- The job: close a drone's hub from above and serve as the deck for batteries and avionics.
- Datum: hub centre; six arms, every 60° from the x axis.
- Below, arm clamps at radii 107 and 129, each with M3 bolts 13 mm either side of the arm's line; six M3 posts at radius 116, midway between arms.
- A circuit board hangs by four M3 screws on a 30.5 mm square about the centre.
- Two battery packs, 49 wide (53 at their ends), 140 long and 0.6 kg each, lie along y at x = ±62.5. Each is held by two straps, 20 × 1.2, at y = ±38, which pass under the deck.
- An antenna stand is screwed on from below at (−22, 110) and (−7, 100), M3 clearance.
- Signal leads pass at (−18, 66) through a rubber grommet for an 18 mm hole.
- Touchdown: 17.5 N m of bending at radius 107, at the 0° and 180° arms.
- Folding joints start at radius 161. Quantity: 20 a year.

Bending on touchdown sets the thickness. About 123 mm of net width at radius 107 and 2 mm of 6061-T6 give some 215 MPa, below the yield of 240. Aluminium also leaves the compass above it undisturbed, which steel would not.

The plate is flat and laser-cut, with every opening made in the same cut. It is a hexagon of 250 mm across flats whose corners point along the arms and are trimmed at 134 mm from the centre, rounded by 3 mm.

Eight slots, 26 × 4 mm, lie directly beside the packs at x = ±36 and ±89, so that the straps go straight down the packs' sides and pull them onto the deck. Their straight edges, 22 mm long between the rounded ends, leave a 20 mm strap 2 mm of freedom. The grommet has its 18 mm hole, and all screws pass through 3.2 mm. The middle stays unbroken but for the board's four holes and leaves a flat seat between the packs.

The part in build123d (millimetres):

```python
"""Top plate."""

from math import cos, radians, sin
from build123d import *

ARMS = 6
M3_CLEAR = 3.2
PLATE_T = 2
HUB_FLATS, HUB_CORNER_R, HUB_FILLET = 250, 134, 3
ROOT_CLAMPS = (107, 129)
POST_R = 116
GROMMET_AT = (-18, 66)
GROMMET_HOLE = 18
BOLT_SPAN = 26
PACK_X = 62.5
PACK_W = 49
STRAP_Y = 38
STRAP_SLOT = (4, 26)
BOARD_HOLES = 30.5
STAND_AT = (-22, 110)
STAND_LUG = (15, -10)


def polar(radius, angle, across=0):
    a = radians(angle)
    return radius * cos(a) - across * sin(a), radius * sin(a) + across * cos(a)


def hub_outline():
    with BuildSketch(mode=Mode.PRIVATE) as outline:
        RegularPolygon(HUB_FLATS / 2, ARMS, major_radius=False)
        RegularPolygon(HUB_CORNER_R, ARMS, major_radius=False, rotation=30, mode=Mode.INTERSECT)
        fillet(outline.vertices(), HUB_FILLET)
    return outline.sketch


ROOT_HOLES = [polar(r, a, t) for a in range(0, 360, 60) for r in ROOT_CLAMPS for t in (-BOLT_SPAN / 2, BOLT_SPAN / 2)]
POST_HOLES = [polar(POST_R, a) for a in range(30, 360, 60)]
SPACER_HOLES = [(x * BOARD_HOLES / 2, y * BOARD_HOLES / 2) for x in (-1, 1) for y in (-1, 1)]
STAND_HOLES = [STAND_AT, (STAND_AT[0] + STAND_LUG[0], STAND_AT[1] + STAND_LUG[1])]
STRAP_SLOTS = [(x + side * (PACK_W + STRAP_SLOT[0]) / 2, y) for x in (-PACK_X, PACK_X) for side in (-1, 1) for y in (-STRAP_Y, STRAP_Y)]

with BuildPart() as plate:
    extrude(hub_outline(), PLATE_T)
    with Locations(*ROOT_HOLES, *POST_HOLES, *STAND_HOLES, *SPACER_HOLES):
        Hole(M3_CLEAR / 2)
    with Locations(GROMMET_AT):
        Hole(GROMMET_HOLE / 2)
    with BuildSketch():
        with Locations(*STRAP_SLOTS):
            SlotOverall(STRAP_SLOT[1], STRAP_SLOT[0], rotation=90)
    extrude(amount=PLATE_T, mode=Mode.SUBTRACT)

result = plate.part
```
